Gauge heads are stored and shipped with a clean vacuum flange, which needs a cover that a gloved hand can pull off and push back on.

Datum is the flange's sealing face. The flange is 30 mm across with a 0.2 mm edge chamfer. Its rim is 3 mm thick, and behind that the back slopes away at 15°. A tube 9.5 mm across stands 19 mm ahead of the face and must not be touched. Nor may the face inside 28 mm diameter. Behind the flange there is free room back to 12 mm.

The cover must stay on when the head is shaken in its box, yet come off without tools. It must shed no fibres or dust. It is taken off before any bake. One per head, 2,000 a year.

LDPE is soft enough to snap over a metal rim again and again, and injection moulding makes the cap in one piece.

The flange rim is held between a shoulder and a bead. The shoulder starts at 29 mm diameter, so it touches only the outer edge of the face. The bead, about 29.8 mm across after rounding, sits just behind the 3 mm rim and is ramped both ways. It has to stretch by under 1% to pass, which also lets the moulding strip off its core. The mouth opens to 31 mm to find the flange.

Inside, the floor is 19.4 mm ahead of the face, 0.4 mm clear of the tube. A thumb on the middle of the floor can close that gap, so the cap is pushed on by its edge. The wall is 1.5 to 1.7 mm ahead of the flange and thins to 0.5 mm at the mouth; the floor is 1.2 mm. At the closed end a lip, 34.5 mm across on a 32 mm body, gives gloved fingers something to pull on.

The model, in OpenSCAD:

```openscad
// Dust cap. The flange's rim lies between a shoulder and a bead that is ramped both ways.

$fn = 192;

FLANGE_D = 30;
FLANGE_RIM = 3;
EDGE = 0.2;
CAP_D = 32;
CAP_SKIRT = 5;
CAP_H = 20.6;
LIP_D = 34.5;
LIP_T = 1.5;
CAP_EDGE = 0.5;
CAP_BORE = 29;
CAP_FLOOR = 1.2;
CAP_GRIP_D = 29.8;
CAP_DRAFT = 0.7;
CAP_MOUTH_D = 31;
BEAD_D = 29.75;
BEAD_RAMP = 0.6;
BEAD_CREST = 0.5;

bore_depth = CAP_H - CAP_FLOOR;
bore_top_r = CAP_BORE / 2 - bore_depth * tan(CAP_DRAFT);

// The corner p between its neighbours a and b, rounded to radius r.
function fillet(a, p, b, r, steps = 16) =
    let (u = (a - p) / norm(a - p),
         v = (b - p) / norm(b - p),
         half = acos(u * v) / 2,
         centre = p + (u + v) / norm(u + v) * r / sin(half),
         start = p + u * r / tan(half) - centre,
         from = atan2(start[1], start[0]),
         sweep = sign(u[1] * v[0] - u[0] * v[1]) * (180 - 2 * half))
    [for (i = [0 : steps])
        let (t = from + sweep * i / steps)
        centre + r * [cos(t), sin(t)]];

// A polygon from corners given as [point, fillet radius].
module rounded_polygon(corners) {
    n = len(corners);
    polygon([for (i = [0 : n - 1])
        let (p = corners[i][0], r = corners[i][1])
        each r == 0 ? [p]
                    : fillet(corners[(i + n - 1) % n][0], p, corners[(i + 1) % n][0], r)]);
}

module cap() {
    rotate_extrude()
        rounded_polygon([
            // bore
            [[0, CAP_H], 0],
            [[0, bore_depth], 0],
            [[bore_top_r, bore_depth], CAP_EDGE],
            [[CAP_BORE / 2, 0], 0],
            // mouth
            [[CAP_GRIP_D / 2, 0], 0],
            [[FLANGE_D / 2, -FLANGE_RIM], 0],
            [[BEAD_D / 2, -FLANGE_RIM - BEAD_RAMP], BEAD_CREST],
            [[CAP_MOUTH_D / 2, -CAP_SKIRT], 0],
            // outside and lip
            [[CAP_D / 2, -CAP_SKIRT], EDGE],
            [[CAP_D / 2, CAP_H - LIP_T], CAP_EDGE],
            [[LIP_D / 2, CAP_H - LIP_T], 0],
            [[LIP_D / 2, CAP_H], CAP_EDGE]
        ]);
}

cap();
```
